- Connects the lower contact jaw of each pole in a 630 A fuse switch to the outgoing cable.
- Datum: x from the pole's centreline, y up from mid-fuse, z forward from the front edge of the base. The part's front face lies at z = -55.5 mm.
- Jaw: its foot, 28 x 36 mm, lies on the part's front face, centred at y = -59.5 mm. It has a 9 mm hole for its bolt, and 5.2 mm holes 12 mm above and below.
- Cable: lugs up to 300 mm² lie on the front face under an M10 bolt at y = -109, tightened to 35 Nm. The nut sits in the base, directly behind the part.
- Base: flat plastic floor behind the part, ending at a step at y = -41.2. A cup in it at y = -59.5, 7.8 mm deep, takes the head and washer of the jaw's M8 bolt. Between y = -51 and -40, two ribs stand 36.4 mm apart.
- Room: at the outer poles, a hinge trough begins 29 mm outwards of the centreline; a shroud's wall stands at y = -127.
- Current density: at most 3.5 A/mm².
- Indoor switchboard, -25 to +55 °C; 36,000 a year.

Between the guide ribs there is room for a bar 36 mm wide. At 630 A and 3.5 A/mm² it needs 180 mm², which makes it 5 mm thick. Copper ETP conducts well, and tin protects the bolted joints. The bar is flat, so a die pierces and blanks it without bending.

Two screws at x = ±15.5, y = -94 fix it to the floor. They are countersunk, so that a wide cable lug can lie flat over them. Each hole takes 35 mm² from the section; a 36 mm bar would keep only 110 mm², or 5.7 A/mm². The bar therefore widens to 50 mm here, which leaves 250 - 70 = 180 mm². It still clears the hinge trough by 4 mm.

The terminal hole is 11 mm for the M10 bolt. Two half-sheared pegs, 5 mm across and 1.5 mm high, enter the jaw's holes and keep it straight while its bolt is tightened.

CAD program (FreeCAD, mm):

```python
"""Terminal bar."""

import FreeCAD as App
import Part
from FreeCAD import Vector

M8_CLEAR = 9
FIX_HOLE = 5.5
SINK = 11
JAW_IN = 41.5
JAW_W = 36
JAW_Y = JAW_IN + JAW_W / 2
JAW_FOOT = -55.5
KEY_D, KEY_H, KEY_Y = 5, 1.5, 12
CU_W = 36
CU_T = 5
CU_BACK = JAW_FOOT - CU_T
TERMINAL_W, TERMINAL_FIX, TERMINAL_Y, TERMINAL_END = 50, (15.5, -94), -109, -124  # 180 mm2 remain beside its screws


def both(side):
    """The whole of a symmetric outline, from its right side."""
    return [(-x, y) for x, y in reversed(side)] + list(side)


def posts(places, d, root, tip):
    """Round bosses or holes, d across."""
    return [Part.makeCylinder(d / 2, tip - root, Vector(x, y, root)) for x, y in places]


def countersinks(places, d, sink, face, depth):
    """Holes countersunk at 90 degrees from z = face, downwards."""
    cones = [Part.makeCone(sink / 2, d / 2, (sink - d) / 2, Vector(x, y, face), Vector(0, 0, -1)) for x, y in places]
    return posts(places, d, face - depth, face) + cones


def half_shears(sheet, places, d, height, back, front):
    """Pegs pushed out of the front of a sheet."""
    sheet = sheet.fuse(posts(places, d, front, front + height))
    return sheet.cut(posts(places, d, back, back + height))


def keys(y):
    """The two pegs that line up the jaw at y on its bar."""
    return [(0, y - KEY_Y), (0, y + KEY_Y)]


def make_terminal_bar():
    wide = TERMINAL_FIX[1] + 8
    outline = both([(TERMINAL_W / 2, TERMINAL_END), (TERMINAL_W / 2, wide), (CU_W / 2, wide + 8), (CU_W / 2, -JAW_IN)])
    points = [Vector(x, y, JAW_FOOT) for x, y in outline]
    bar = Part.Face(Part.makePolygon(points + points[:1])).extrude(Vector(0, 0, -CU_T))
    bar = bar.makeFillet(3, [e for e in bar.Edges if e.BoundBox.ZLength > CU_T / 2])

    holes = []
    for y, d in ((-JAW_Y, M8_CLEAR), (TERMINAL_Y, 11)):  # 11: for an M10 cable lug
        holes += posts([(0, y)], d, CU_BACK, JAW_FOOT)
    holes += countersinks(both([TERMINAL_FIX]), FIX_HOLE, SINK, JAW_FOOT, CU_T)
    bar = bar.cut(holes)
    bar = half_shears(bar, keys(-JAW_Y), KEY_D, KEY_H, CU_BACK, JAW_FOOT)
    return bar.removeSplitter()


result = make_terminal_bar()
Part.show(result)
```
